Hydraulic cylinders on a tunnel machine are held at their eyes by pins through two lugs. This pin serves twelve such places.

- Lugs: 25 mm thick, 72 mm apart, with 50 mm holes. Over both lugs this makes 122 mm.
- Eye: 70 mm wide, bushed for 50 mm. It turns on the pin through part of a turn, many times a day.
- Force: up to 258 kN across the pin, from a 125 mm bore at 21 MPa.
- The pin must not turn in the lugs. A stop 8 mm high is welded on one lug, its face 26.5 mm from the hole's axis.
- A 2 mm shim pack lies outside the far lug.
- The eye needs grease from outside, in mud and spray water.
- It is drawn out on the stop's side, with hand tools. Both ends can be reached.
- Quantity: 72 a year.

Bending decides. With 25 mm lugs and a 70 mm eye, 258 kN gives about 4 kNm at mid-span, which is some 330 MPa in the plain 49.9 mm shank, and more at the edge of the grease hole. That calls for 42CrMo4, turned, hardened and ground. Shear is mild at about 68 MPa, even through the grease bore.

The head is 68 mm across and 6 mm thick. A flat 26 mm from the axis faces the stop with 0.5 mm to spare, so the pin cannot turn and only the greased eye moves on it. At the far end a groove of 47 mm diameter takes a standard circlip, placed beyond lugs and shims with 0.5 mm of end play.

Grease enters through a threaded hole in the head. An 8.5 mm bore leads it to a 4 mm cross hole at 61 mm, the middle of the eye.

The model, in build123d:

```python
"""Eye pin 50x122."""

import re
from functools import cache
from math import radians, tan
from build123d import *

PIN_PLAY = 0.1
END_PLAY = 0.5
SHIM = 2  # a pack of 0 to 4, made up on assembly to take the tolerances of tube, plate and welding
PIN_HEAD = 6
CLIP_LAND = 10
HEAD_RIM = 9
HEAD_FLAT = 1
CLIP_GROOVE, CLIP_T = {30: 28.6, 50: 47, 70: 67}, {30: 1.5, 50: 2, 70: 2.5}  # DIN 471
GREASE_WAY = 8.5
GREASE_OUT = 4
NIPPLE_THREAD = 12
DRILL_POINT = 0.3
CENTRE_HOLE = 4
S355 = "structural steel S355"
PIN_STEEL = "alloy steel 42CrMo4"
WHITE = "#f1efe6 paint"
Y = Vector(0, 1, 0)
Z = Vector(0, 0, 1)
pieces = {}


def listed(function, entry):
    name = re.sub(r" m(\d)", r" M\1", function.__name__[5:].replace("_", " ").capitalize())
    pieces[name] = entry
    return cache(function)


def made(material=S355, finish=WHITE):
    return lambda function: listed(function, {"folder": function.__name__[5:], "material": material, "finish": finish})


def drum(d, start, way, length, mode=Mode.ADD):
    with Locations(Plane(start, z_dir=way)):
        Cylinder(d / 2, length, align=(Align.CENTER, Align.CENTER, Align.MIN), mode=mode)


def drill(d, way, depth, *spots):
    with Locations(*[Plane(spot, z_dir=way) for spot in spots]):
        Cylinder(d / 2, depth, align=(Align.CENTER, Align.CENTER, Align.MIN), mode=Mode.SUBTRACT)


def block(size, at, r=0, mode=Mode.ADD):
    """A block that stands on at, its upright edges rounded by r."""
    with BuildSketch(Plane(at)) as plan:
        RectangleRounded(*size[:2], r) if r else Rectangle(*size[:2])
    extrude(plan.sketch, amount=size[2], mode=mode)


def eye_grease_way(span):
    """From the head of a cylinder's pin into the eye."""
    return PIN_HEAD, -Z, -min(span / 2, 62)


def grease_drilling(d, end, way, z):
    drill(10, way, NIPPLE_THREAD, Z * end)
    drill(GREASE_WAY, way, abs(z - end) + GREASE_OUT, Z * end)
    with Locations(Plane(Z * z + way * GREASE_OUT, z_dir=way)):
        Cone(GREASE_WAY / 2, 0, DRILL_POINT * GREASE_WAY, align=(Align.CENTER, Align.CENTER, Align.MIN), mode=Mode.SUBTRACT)
    drill(GREASE_OUT, -Y, d / 2, Z * z)


def clipped_pin(d, grip, rim):
    """A headed pin with a circlip groove."""
    with BuildPart() as part:
        drum(d + 2 * rim, (0, 0, 0), Z, PIN_HEAD)
        drum(d - PIN_PLAY, (0, 0, 0), -Z, grip + CLIP_LAND)
        rims = part.edges().filter_by(GeomType.CIRCLE).sort_by(Axis.Z)
        chamfer([rims[0], rims[-1]], 1)
        with BuildSketch(Plane.XY.offset(-grip - END_PLAY)):
            Circle(d / 2)
            Circle(CLIP_GROOVE[d] / 2, mode=Mode.SUBTRACT)
        extrude(amount=-CLIP_T[d] - 0.15, mode=Mode.SUBTRACT)
        with Locations((0, 0, CENTRE_HOLE / 2 - grip - CLIP_LAND)):
            Cone(CENTRE_HOLE * tan(radians(30)), 0, CENTRE_HOLE, mode=Mode.SUBTRACT)
    return part.part


def eye_pin(d, span):
    """The flat of its head lies against a stop, so that only the cylinder's greased eye turns on it."""
    with BuildPart() as part:
        add(clipped_pin(d, span + SHIM, HEAD_RIM))
        block((2 * HEAD_RIM, 2 * d, PIN_HEAD), (d / 2 + HEAD_FLAT + HEAD_RIM, 0, 0), mode=Mode.SUBTRACT)
        grease_drilling(d, *eye_grease_way(span))
    return part.part


@made(PIN_STEEL, "steel")
def make_eye_pin_50x122():
    return eye_pin(50, 122)


result = make_eye_pin_50x122()
```
